Three magnetic rods turn the satellite against the Earth's field. Each is 26 mm in diameter, 210 mm long and weighs 0.8 kg, and two of these parts hold it. Please design the part.

Take the middle of its foot as datum. The rod's axis runs 31 mm above it. Two M4 fixings lie 23 mm either side, square to the rod. Four of the six parts stand on a deck with threads 9.9 mm deep; the other two hang on a 4 mm plate, where nuts can be used. Along the rod a terminal box may begin 9 mm from the fixings.

At launch each part sees 60 N in any direction, also along the rod, whose winding must not be scratched or dented. Nothing near the rod may be magnetic. Six are needed a year.

Aluminium is not magnetic, and 7075-T6 gives a firm grip in a small section. The profile is milled in one outline and made 16 mm wide, which stays 1 mm clear of the terminal box.

The bore is 26.1 mm as it lies open, so the rod slides in without scraping. A 1.5 mm slit runs from the bore out through one side at the axis. The M4 on that side crosses it, so the screw that fixes the part also draws the bore shut. Taking up the play needs 0.1 × π = 0.3 mm of the slit. With 1 kN in the screw and friction of 0.1 on both halves, the grip is about 200 N against 60 N.

The ring is 5 mm thick round the bore. The ears end 39 mm above the foot, so an M4x45 reaches 6 mm into the deck. Tumbling takes off the burrs, and anodising covers the faces.

The model, in build123d:

```python
"""Torquer clamp. Drawn lying: x across the rod, y up from the foot, z along the rod."""

from build123d import *

CLEAR = {2.5: 2.9, 3: 3.4, 4: 4.5, 6: 6.6}
GRID = 46
ROD_D = 26
CLAMP_AXIS, CLAMP_L, CLAMP_W, CLAMP_EAR, CLAMP_WALL, CLAMP_SLIT = 31, 56, 16, 8, 5, 1.5
CLAMP_BORE = ROD_D + 0.1  # as it lies open
CLAMP_HOLES = [(x, CLAMP_AXIS + CLAMP_EAR, 0) for x in (-GRID / 2, GRID / 2)]


def clamp_outline():
    with BuildSketch() as outline:
        RectangleRounded(CLAMP_L, CLAMP_AXIS + CLAMP_EAR, 2, align=(Align.CENTER, Align.MIN))
        with Locations((0, CLAMP_AXIS)):
            Circle(ROD_D / 2 + CLAMP_WALL)
        fillet([v for v in outline.vertices() if abs(v.Y - CLAMP_AXIS - CLAMP_EAR) < 0.01 and abs(v.X) < GRID / 2], 3.2)
    return outline.sketch


outline = clamp_outline()
with BuildPart() as clamp:
    with BuildSketch():
        add(outline)
        with Locations((0, CLAMP_AXIS)):
            Circle(CLAMP_BORE / 2, mode=Mode.SUBTRACT)
            Rectangle(CLAMP_L, CLAMP_SLIT, align=(Align.MIN, Align.CENTER), mode=Mode.SUBTRACT)  # one bolt draws this slit shut
    extrude(amount=CLAMP_W / 2, both=True)
    with Locations(*[Pos(at) * Rot(-90, 0, 0) for at in CLAMP_HOLES]):
        Hole(CLEAR[4] / 2)

result = clamp.part
```
